This piece closes the wheel end of a toy's gear motor and hangs the whole motor on the toy; 20,000 a year. Heights z run from the motor's far end. The 48 × 24 mm case meets it at z = 29.5, and four 2.2 mm tapping screws arrive at (±21, ±9), their tips at z = 37.2. Gears up to 18.9 mm across turn about x = 0 and x = 12, up to z = 42.8. A 2 mm pin at x = 0 ends at z = 45.7, and the 8.3 mm output journal at x = 12 reaches its shoulder at z = 47.5, with the wheel's rim from z = 49.5. Two split pegs, 12 mm apart across the box at x = −30, enter from the wheel side; their 24 mm block's face lies at z = 37.5. They are 5.45 mm thick and 6 mm long, with 5.8 mm beads. The other end, at x = 30, must take such a pair too. The wheel's reaction is 0.2 N m.

The cover's main face lies at z = 41. A nose with round ends rises from it to z = 45 and gives the last gears their height.

At each end a lug 6 mm thick carries two 5.5 mm holes at x = ±30, so the motor can hang from either end. At x = 30 the block must come from the motor's side, against the lug's face at z = 31.5: on the wheel side it would reach z = 61.5, 12 mm into the 68 mm wheel. The reaction loads each hole with 200/12 = 17 N, or 17/(5.45 × 2.4) = 1.3 MPa on its wall, which is light for ABS.

The output journal runs in a plain 8.5 mm bore. Bosses inside and outside the nose lengthen it to 4.1 mm, from z = 43 to 47.1, and leave 0.4 mm to the shoulder. Another boss steadies the free end of the pin at x = 0.

The screws cut their own thread in 1.8 mm pilot holes, in corner bosses that stand clear of the gears. All bores, the gear room and the pilots come from the core, so the bearing and the pin's hole keep their centres. The mould parts through the middle of the lugs.

The part in build123d (millimetres):

```python
"""Gear cover. The wheel end of the gear motor: two mounting lugs, the raised nose and the output bearing."""

import math
from functools import cache
from build123d import *

PITCH = 12
DRAFT = 0.6
LEAD_IN = 0.3
HOLE_D = 5.5
RECESS_D, RECESS_DEPTH = 9, 1.5
GRIP_D, GRIP_L = 5.7, 0.8       # this seat keeps the bead sprung, so that a piece holds its angle on one peg
BEAM_W = 12
BEAM_T = 6
BEAM_EDGE = 0.7
DIMPLE_D, DIMPLE_AT, DIMPLE_DEPTH = 2.4, 3.6, 2.2
SEAT_MOUTH_D = 6.6
REAR_W = 13
RIM_HUB_IN = 8.5
BOX_L, BOX_W, BOX_R, BOX_WALL = 48, 24, 1.5, 1.6
COVER_FROM = 29.5
BOX_H = 41
NOSE_H = 45
NOSE_W = 22
NOSE_WALL = 1.2
EAR_Z = 34.5                    # middle of the two mounting lugs
LUG_CORING_AT, LUG_CORING_D = (50.6, 20.3), 1.8
FIT = 0.1                       # the pin's play in its bore, on the diameter
SCREW_AT = 21, 9
TAP_PILOT = 1.8
BOX_SCREW_L, COVER_BOSS_D = 35, 4.6
NOTCH_DEPTH = 2.2
MODULE = 0.5
WHEEL_Z = 36
SMALL_Z = 12
LAST_FACE = 3.6
GEAR_LEVEL = 2.7
GEAR_PLAY = 0.2
GEAR_BASE = 30.7
PIN_D = 2
PIN_L = 20
PIN_FROM = 25.7
PIN_BOSS_D = 4.4
OUTPUT_BORE = 8.5
OUTPUT_HUB_D = 11.5
OUTPUT_X = MODULE * (WHEEL_Z + SMALL_Z) / 2
OUTPUT_BASE = GEAR_BASE + 3 * GEAR_LEVEL
GEAR_TOP = OUTPUT_BASE + LAST_FACE + 3 * GEAR_PLAY
PIN_ROOM = PIN_FROM + PIN_L + 0.3               # floor of the bore that takes the short pin's free end
BOX_Y = -(PITCH + BEAM_T / 2 + EAR_Z)
REAR_Y = REAR_W / 2
OUTPUT_SHOULDER = REAR_Y - RIM_HUB_IN - BOX_Y
INNER_L, INNER_W = BOX_L - 2 * BOX_WALL, BOX_W - 2 * BOX_WALL


def slope(height, angle=DRAFT):
    return height * math.tan(math.radians(angle))


def both(half):
    return -half, half


def turned(*outline):
    """A solid of revolution about z from (radius, z) corners."""
    with BuildPart() as part:
        with BuildSketch(Plane.XZ):
            Polygon(*outline, align=None)
        revolve(axis=Axis.Z)
    return part.part


def level(z, way=1):
    return Plane((0, 0, z), x_dir=(1, 0, 0), z_dir=(0, 0, way))


def slab(x, y, z, r=0, angle=DRAFT):
    """A prism over the spans x and y, full size at z[0] and narrowing by its draft toward z[1]."""
    way = 1 if z[1] > z[0] else -1
    with BuildPart() as part:
        with BuildSketch(Plane((sum(x) / 2, sum(y) / 2, z[0]))):
            size = abs(x[1] - x[0]), abs(y[1] - y[0])
            RectangleRounded(*size, r) if r else Rectangle(*size)
        extrude(amount=z[1] - z[0])
        if angle:
            draft(part.faces().sort_by(Axis.Z)[1:-1], level(z[0], way), angle)
    return part.part


def post(d, z, angle=DRAFT):
    """A round post or pin on the z axis, d across at z[0] and narrowing toward z[1]."""
    return turned((0, z[0]), (d / 2, z[0]), (d / 2 - slope(abs(z[1] - z[0]), angle), z[1]), (0, z[1]))


def bore(d, z, angle=0):
    """A round bore with a lead-in at z[0]."""
    way = 1 if z[1] > z[0] else -1
    return turned((0, z[0]), (d / 2 + LEAD_IN, z[0]), (d / 2, z[0] + way * LEAD_IN), (d / 2 - slope(abs(z[1] - z[0]), angle), z[1]), (0, z[1]))


@cache
def peg_hole(grips=False):
    """The hole through a beam whose middle lies on z = 0: on each side a lead-in and a recess for the bead, or a seat that grips it."""
    top, floor = BEAM_T / 2, BEAM_T / 2 - RECESS_DEPTH
    seat = (GRIP_D / 2, floor), (GRIP_D / 2, floor + GRIP_L), (SEAT_MOUTH_D / 2, top)
    recess = (HOLE_D / 2 + LEAD_IN, floor), (RECESS_D / 2 - 0.1, floor), (RECESS_D / 2, top)
    half = [(HOLE_D / 2, floor - LEAD_IN), *(seat if grips else recess), (0, top)]
    return turned(*[(r, -z) for r, z in half[::-1]], *half)


@cache
def dimples():
    """Two coring dimples, one in each face of a beam."""
    with BuildPart() as part:
        for way in both(1):
            add(post(DIMPLE_D, (way * BEAM_T / 2, way * (BEAM_T / 2 - DIMPLE_DEPTH)), 2))
    return part.part


def plate(outline):
    """A beam-thick plate about z = 0, drafted both ways from its middle, with broken edges."""
    with BuildPart() as part:
        extrude(outline, amount=BEAM_T / 2, taper=1)
        chamfer(part.edges().group_by(Axis.Z)[-1], BEAM_EDGE / 2)
        mirror(about=Plane.XY)
    return part.part


def box_wall(z):
    """The gear motor's outside between two heights; it is widest at the mounting lugs."""
    lean = slope(abs(z[0] - EAR_Z))
    return slab(both(BOX_L / 2 - lean), both(BOX_W / 2 - lean), z, BOX_R)


def corners():
    return GridLocations(2 * SCREW_AT[0], 2 * SCREW_AT[1], 2, 2)


def gear_room(z, inset=0):
    """The room in the gear cover, between its four screw bosses."""
    with BuildPart() as part:
        add(slab(both(INNER_L / 2 - inset), both(INNER_W / 2 - inset), z))
        reach = COVER_BOSS_D / 2 + inset + slope(abs(z[1] - z[0]))
        with PolarLocations(0, 2):
            for way in both(1):
                add(slab((SCREW_AT[0] - reach, BOX_L), (way * (SCREW_AT[1] - reach), way * BOX_W), z[::-1], reach), mode=Mode.SUBTRACT)
    return part.part


def nose(z, inset=0):
    with BuildPart() as part:
        with BuildSketch(level(z[0])):
            SlotCenterToCenter(2 * OUTPUT_X, NOSE_W - 2 * inset)
        extrude(amount=z[1] - z[0], taper=1)
    return part.part


ceiling, nose_ceiling = BOX_H - BOX_WALL, NOSE_H - BOX_WALL
with BuildSketch() as lugs:
    RectangleRounded(BOX_L + 2 * PITCH, BOX_W, BEAM_W / 2)
with BuildPart() as part:
    add(box_wall((EAR_Z, BOX_H)))
    fillet(part.edges().group_by(Axis.Z)[-1], BEAM_EDGE)
    add(box_wall((EAR_Z, COVER_FROM)))
    with Locations((0, 0, EAR_Z)):
        add(plate(lugs.sketch))
    add(nose((BOX_H - 1, NOSE_H)))
    fillet(part.edges().group_by(Axis.Z)[-1], BEAM_EDGE)
    add(gear_room((COVER_FROM, ceiling)), mode=Mode.SUBTRACT)
    add(nose((ceiling, nose_ceiling), NOSE_WALL), mode=Mode.SUBTRACT)
    for z in (nose_ceiling, GEAR_TOP), (NOSE_H, PIN_ROOM + NOSE_WALL):
        add(post(PIN_BOSS_D, z))
    add(bore(PIN_D + FIT, (GEAR_TOP, PIN_ROOM)), mode=Mode.SUBTRACT)
    with Locations((OUTPUT_X, 0)):
        add(post(OUTPUT_HUB_D, (nose_ceiling, GEAR_TOP)))
        add(post(OUTPUT_HUB_D, (NOSE_H, OUTPUT_SHOULDER - 0.4)))
        add(bore(OUTPUT_BORE, (GEAR_TOP, OUTPUT_SHOULDER), DRAFT), mode=Mode.SUBTRACT)
    with corners():
        add(bore(TAP_PILOT, (COVER_FROM, NOTCH_DEPTH + BOX_SCREW_L + 1), DRAFT), mode=Mode.SUBTRACT)
    with Locations([(x, 0, EAR_Z) for x in both((BOX_L + PITCH) / 2)]):
        with GridLocations(0, PITCH, 1, 2):
            add(peg_hole(), mode=Mode.SUBTRACT)
        with GridLocations(2 * DIMPLE_AT, 0, 2, 1):
            add(dimples(), mode=Mode.SUBTRACT)
    with GridLocations(*LUG_CORING_AT, 2, 2):
        add(post(LUG_CORING_D, (EAR_Z + BEAM_T / 2, EAR_Z + 0.1), 1), mode=Mode.SUBTRACT)

result = part.part
```
